- Rear corner post of a welded machine stand. It also holds the plate with the machine's air inlet units.
- Datum: the middle of its foot, on a base rail 50 mm wide. The bed's support lies on its top, 405 mm up. Both ends are closed once the stand is welded.
- Two stand rails, 50 × 50 mm, meet its front face and its inner face from 355 to 405 mm up. Tabs for sheet panels are welded to both faces. The panels lie flush with the post's outer faces.
- The air plate lies on the outer side face. Its two M6 screws are on that face's centre line, 305 and 385 mm up, and are fitted after welding. Plate and units weigh about 2 kg.
- Load: 830 kg and 500 N on the table, at worst on two diagonal posts, so 4.3 kN downward.
- Dry hall; 40 a year.

A square tube of 50 × 50 × 4 mm matches the base rail's width, so rails and panels end flush with its faces. Strength doesn't decide the size: at a screw hole about 670 mm² remain, and 4,300 N / 670 mm² is 6 MPa. S235 tube is sawn to 405 mm and welded in.

The air plate's screws need more thought. The 4 mm wall would give an M6 screw only four turns, and no nut can be held inside a tube that is shut at both ends. So the outer side wall has two 9 mm holes for M6 rivet nuts, which are set from outside. They are 15 mm long, and the tube is 42 mm wide inside.

The holes go through that one wall only, on its centre line at 305 and 385 mm. A 4 mm vent is drilled in the rear face at mid-length.

The part in OpenSCAD (millimetres):

```openscad
// Air post. It lies along x, with x = 0 at mid-length and its top at +x; the outer side face is at -y, the rear face at z = 50.

$fn = 96;

RIVET_NUT_HOLE = 9;  // M6
BASE_TOP = 250;
TUBE = 50;
TUBE_WALL = 4;
TUBE_R = 6;
TUBE_VENT = 4;
STAND_TOP = 655;
AIR_SCREWS = [555, 635];  // heights above the floor, like STAND_TOP and BASE_TOP, where the post's foot is
eps = 0.1;

module rounded(w, h, r) {
    offset(r) square([w - 2 * r, h - 2 * r], center = true);
}

// Hollow section along x, standing on z = 0
module box_tube(height, length) {
    translate([0, 0, height / 2])
        rotate([90, 0, 90])
            linear_extrude(length, center = true)
                difference() {
                    rounded(TUBE, height, TUBE_R);
                    rounded(TUBE - 2 * TUBE_WALL, height - 2 * TUBE_WALL, TUBE_R - TUBE_WALL);
                }
}

module square_tube(length) {
    difference() {
        box_tube(TUBE, length);
        // lets the air out as the tube is welded shut
        translate([0, 0, TUBE / 2])
            cylinder(d = TUBE_VENT, h = TUBE / 2 + eps);
    }
}

module stand_post() {
    square_tube(STAND_TOP - BASE_TOP);
}

difference() {
    stand_post();
    for (z = AIR_SCREWS)
        translate([z - (STAND_TOP + BASE_TOP) / 2, -TUBE / 2 - eps, TUBE / 2])
            rotate([-90, 0, 0])
                cylinder(d = RIVET_NUT_HOLE, h = TUBE / 2 + eps);
}
```
